In a wooden model safe, a small knob on the door and the lock's levers behind it share one shaft, a cross of two 4 mm strips, of which this is one. From a datum 0.25 mm behind the rear face of the lock's last plate, three levers sit within the first 25.5 mm on slots 10.1 mm long, and the knob's three discs sit from 43.1 to 55.1 mm on slots 9.9 mm long; that last plate has an 11.3 mm round hole, and the other strip is solid from its head up to 49.1 mm and slotted from there to its tip. A hand may pull the knob forward with 30 N, and the yearly need is 20,000.

A forward pull on the knob has to end at the last plate, so the strip gets a head there. It is 14 mm wide against the 11.3 mm hole and 3.5 mm high, with rounded corners.

From the head the strip runs 58.6 mm at an even 10 mm width. That gives the levers 0.1 mm of play, so that they find their own place along it, and gives the knob discs 0.1 mm of grip. It is laser-cut from 4 mm birch plywood.

The slot for the other strip starts at the head and ends at 49.1 mm, in the middle of the knob. The knob therefore grips solid wood at the tip, and the other strip's slot root stops this one from moving back. The two legs left are 3 x 4 mm each, so 30 N gives 30 / 24 = 1.3 MPa. The tip's corners are rounded to 3 mm to lead the knob on.

The part in CadQuery (millimetres):

```python
"""Shaft blade."""

import cadquery as cq

T = 4  # birch plywood, sanded and sorted to 3.8 to 4; joints grip on cut sizes, never on the thickness
PLAY = 0.25
GAP = 4.6
OUTER_Y = -2 * T - GAP
ARM = 5
SHAFT_TIP = 3.5
SHAFT_HEAD = ((7, -3.5), (7, 0))
KNOB_DISCS = 3
BOLT_ROOM = 0.5  # more play between the bolt and the back of the front frame
LAYERS = [BOLT_ROOM + k * (T + PLAY) for k in range(7)]

HANDLE_Y = OUTER_Y - PLAY - KNOB_DISCS * T
SHAFT_Y = LAYERS[6] + T + PLAY
SHAFT_ROOT = SHAFT_Y - HANDLE_Y - KNOB_DISCS * T / 2  # the slots meet in the middle of the handle, so that it grips both strips where they are solid

tip = 3
length = SHAFT_Y - HANDLE_Y + SHAFT_TIP
edge = [*SHAFT_HEAD, (ARM, 0), (ARM, length)]

blade = (
    cq.Workplane("XY")
    .polyline(edge + [(-x, y) for x, y in reversed(edge)])
    .close()
    .extrude(T)
    .edges("|Z")
    .edges("<Y or >Y")
    .fillet(tip)
)
slot = cq.Workplane("XY").center(0, SHAFT_ROOT - length).rect(T, 2 * length).extrude(T)

result = blade.cut(slot)
```
